This part holds a drone's 18650 cell on top of its circuit board. Origin: centre of the board's top face, y lengthwise.

- Cell: 18.2 to 18.6 mm across, 65 to 65.3 mm long, 45 g, lying along y with its axis 10.4 mm up. It goes in and out from above by hand.
- M2 screws with 3.5 mm heads, shared with the board: (±12.75, 0) and (0, ±41).
- A spring contact at each end, 6.4 mm wide and 17 mm high, has its back at y = ±35.4 and pushes outward with 7 N from the shortest cell and about 9 N from the longest. Its 0.5 mm thick foot runs outward on the board to y = ±37.7 and needs holding down.
- Solder joints, 1.3 mm high, begin at x = ±11.4.
- Propellers pass 13 mm from the centre line at the ends.
- A camera hood begins at y = 44.6 at 2.8 mm up, 43.4 at 4.7 mm, and 40 above 13 mm.

The board reaches 82 °C. In a crash the cell pulls with about 17 N. 1,200 a year.

Curled lips over a cell, cross holes and 1,200 pieces a year point to sintering, not a mould with slides. PA12 keeps its shape at 82 °C and flexes for the snap.

The cradle has a 9.35 mm radius and a 1 mm wall. Toward the ends its sides rise and curl in to a 17.6 mm mouth, so the largest cell spreads them by 1 mm and the smallest by 0.6. Over the middle 36 mm they are only 8.5 mm high, so fingers can reach the cell. I estimate 20 to 36 N to pull it out. The low end is the smallest cell's: it would spread a 17.9 mm mouth by only 0.3 mm and come out at about 10 N, 7 N under the 17 N crash load. The 20 N is only 3 N over the crash load, and PA12 softens with heat, so retention must be tested with the smallest cell and the holder as warm as in flight, and removal by hand with the largest cell and the holder cold.

The end walls are 2.5 mm thick and 71 mm apart. Each has a shallow recess that the contact leans into. A notch 0.4 mm high fits over the 0.5 mm foot, so the end screw clamps it. The end lugs flare and sweep up into the walls, which carries the cell's push into the screws.

The part in CadQuery (millimetres):

```python
"""Cell holder."""

import math
import cadquery as cq

STACK_W, STACK_L = 25.5, 82  # the board's mounting pattern, a diamond
SIDE_HOLES = [(-STACK_W / 2, 0), (STACK_W / 2, 0)]
END_HOLES = [(0, STACK_L / 2), (0, -STACK_L / 2)]
HEAD_D = 3.5
CELL_Z, CRADLE_R, SHELL_R, SOLE_HALF, FLOOR_SLOT = 10.4, 9.35, 10.35, 6.4, 7.2
BAY_L, END_WALL, WALL_W, WALL_H, WALL_R, WALL_EDGE, WALL_BLEND = 71, 2.5, 16.4, 20.6, 2, 0.6, 4
SIDE_H, SIDE_L, GUSSET_H = 8.5, 36, 16
MOUTH_W, MOUTH_END = 17.6, 2.7  # the rising sides curl over the cell's ends, and it snaps in past them
SIDE_LUG_D, SIDE_LUG_H, END_LUG_D, END_LUG_H, END_SEAT_H = 4.4, 3.6, 6.4, 2.8, 2.4
LUG_FLARE, LUG_BLEND, LUG_EDGE, RAMP_H, RAMP_ANGLE, RAMP_R = 35, 2.8, 0.8, 6, 50, 4.5  # each end lug flares into its wall, and sweeps up it round the screw's head
LUG_HOLE = 2.4  # ISO 273 medium
WALL_HOLE_D, WALL_HOLE_PITCH, SLOT_W, WINDOW_Z, WINDOW_H, WINDOW_R = 2, 10, 6.8, 6.8, 7, 0.8
RECESS_H, RECESS_LOW, RECESS_HIGH = 18.3, 0.3, 0.6  # the contact leans into the recess, whose floor shares its load
NOTCH_H = 0.4  # 0.1 under the strip: the end screw clamps the wall on the contact's foot


def end_lug():
    """The lug at the +y end, rooted in the wall behind its rounded edge."""
    outer, screw, half = BAY_L / 2 + END_WALL, STACK_L / 2, END_LUG_D / 2
    flare, ramp = math.radians(LUG_FLARE), math.radians(RAMP_ANGLE)
    root, rise = outer - WALL_EDGE, math.tan(ramp)
    neck, ramp_foot = root + (SOLE_HALF - 0.2 - half) * math.tan(flare), outer + (RAMP_H - END_LUG_H) / rise
    # distances from the corners to the ends of their blends
    neck_t = LUG_BLEND * math.tan((math.pi / 2 - flare) / 2)
    ramp_t = RAMP_R * math.tan(ramp / 2)
    blend_x, blend_y = half + neck_t * math.cos(flare), neck - neck_t * math.sin(flare)

    space = (
        cq.Workplane("YZ")
        .moveTo(STACK_L, END_LUG_H)
        .lineTo(ramp_foot + ramp_t, END_LUG_H)
        .tangentArcPoint((ramp_foot - ramp_t * math.cos(ramp), END_LUG_H + ramp_t * math.sin(ramp)), relative=False)
        .lineTo(ramp_foot - 2 * RAMP_H / rise, END_LUG_H + 2 * RAMP_H)
        .lineTo(STACK_L, 3 * RAMP_H)
        .close()
        .extrude(SOLE_HALF, both=True)
    )
    return (
        cq.Workplane("XY")
        .moveTo(-half, screw)
        .threePointArc((0, screw + half), (half, screw))
        .lineTo(half, neck + neck_t)
        .tangentArcPoint((blend_x, blend_y), relative=False)
        .lineTo(SOLE_HALF - 0.2, root)
        .lineTo(-(SOLE_HALF - 0.2), root)
        .lineTo(-blend_x, blend_y)
        .tangentArcPoint((-half, neck + neck_t), relative=False)
        .close()
        .extrude(2 * RAMP_H)
        .cut(space)
        .faces()
        .filter(lambda face: face.normalAt().z > 0.1)
        .edges("not |X")
        .fillet(LUG_EDGE)
    )


outer = BAY_L / 2 + END_WALL
flank = math.radians(34)  # where the sole's flanks meet the shell, below the cell's axis
foot = (SHELL_R * math.cos(flank), CELL_Z - SHELL_R * math.sin(flank))
blend = math.acos((WALL_W / 2 + WALL_BLEND) / (SHELL_R + WALL_BLEND))  # where the shell blends into the end walls
shoulder = (SHELL_R * math.cos(blend), CELL_Z + SHELL_R * math.sin(blend))
blend_top = CELL_Z + (SHELL_R + WALL_BLEND) * math.sin(blend)
lug = end_lug()

holder = (
    cq.Workplane("XZ", origin=(0, outer, 0))
    .moveTo(-SOLE_HALF, 0)
    .lineTo(SOLE_HALF, 0)
    .lineTo(*foot)
    .threePointArc((SHELL_R, CELL_Z), shoulder)
    .tangentArcPoint((WALL_W / 2, blend_top), relative=False)
    .lineTo(WALL_W / 2, WALL_H - WALL_R)
    .tangentArcPoint((WALL_W / 2 - WALL_R, WALL_H), relative=False)
    .lineTo(-WALL_W / 2 + WALL_R, WALL_H)
    .tangentArcPoint((-WALL_W / 2, WALL_H - WALL_R), relative=False)
    .lineTo(-WALL_W / 2, blend_top)
    .tangentArcPoint((-shoulder[0], shoulder[1]), relative=False)
    .threePointArc((-SHELL_R, CELL_Z), (-foot[0], foot[1]))
    .close()
    .extrude(2 * outer)
    .faces("|Y")
    .edges("not <Z")
    .fillet(WALL_EDGE)
    .union(lug)
    .union(lug.rotate((0, 0, 0), (0, 0, 1), 180))
)

# low sides, which rise to brace the end walls
half = [(SIDE_L / 2, SIDE_H), (BAY_L / 2, GUSSET_H), (BAY_L / 2, 2 * WALL_H)]
sides = (
    cq.Workplane("YZ")
    .polyline(half + [(-y, z) for y, z in half[::-1]])
    .close()
    .extrude(2 * SHELL_R, both=True)
)
mouth = (
    cq.Workplane("XY", origin=(0, 0, CELL_Z))
    .rect(MOUTH_W, BAY_L)
    .extrude(WALL_H)
    .edges("|Z")
    .chamfer(MOUTH_END)
)
side_lugs = cq.Workplane("XY").slot2D(STACK_W + SIDE_LUG_D, SIDE_LUG_D).extrude(SIDE_LUG_H)
cradle = cq.Workplane("XZ", origin=(0, BAY_L / 2, 0)).center(0, CELL_Z).circle(CRADLE_R).extrude(BAY_L)
floor_slot = cq.Workplane("XY").box(FLOOR_SLOT, BAY_L, CELL_Z)
holder = holder.cut(sides).cut(mouth).union(side_lugs).cut(cradle).cut(floor_slot)

# the openings in both end walls, cut across the empty bay
reach = BAY_L / 2 + 2 * END_WALL
window = (
    cq.Workplane("XY")
    .box(SLOT_W, 2 * reach, WINDOW_H)
    .edges("|Y")
    .fillet(WINDOW_R)
    .translate((0, 0, WINDOW_Z + WINDOW_H / 2))
)
wall_holes = (
    cq.Workplane("XZ", origin=(0, reach, CELL_Z))
    .rarray(WALL_HOLE_PITCH, WALL_HOLE_PITCH, 2, 2)
    .circle(WALL_HOLE_D / 2)
    .extrude(2 * reach)
)
notch = cq.Workplane("XY").box(SLOT_W, 2 * outer, 2 * NOTCH_H)
recess = (
    cq.Workplane("YZ", origin=(-SLOT_W / 2, 0, 0))
    .polyline([
        (-BAY_L / 2 - RECESS_LOW, 0),
        (BAY_L / 2 + RECESS_LOW, 0),
        (BAY_L / 2 + RECESS_HIGH, RECESS_H),
        (-BAY_L / 2 - RECESS_HIGH, RECESS_H),
    ])
    .close()
    .extrude(SLOT_W)
)
holder = holder.cut(window).cut(wall_holes).cut(notch).cut(recess)

holder = (
    holder.copyWorkplane(cq.Workplane("XY", origin=(0, 0, RAMP_H)))
    .pushPoints(END_HOLES)
    .cboreHole(LUG_HOLE, HEAD_D + 0.5, RAMP_H - END_SEAT_H)
    .copyWorkplane(cq.Workplane("XY", origin=(0, 0, SIDE_LUG_H)))
    .pushPoints(SIDE_HOLES)
    .hole(LUG_HOLE)
)

result = holder
```
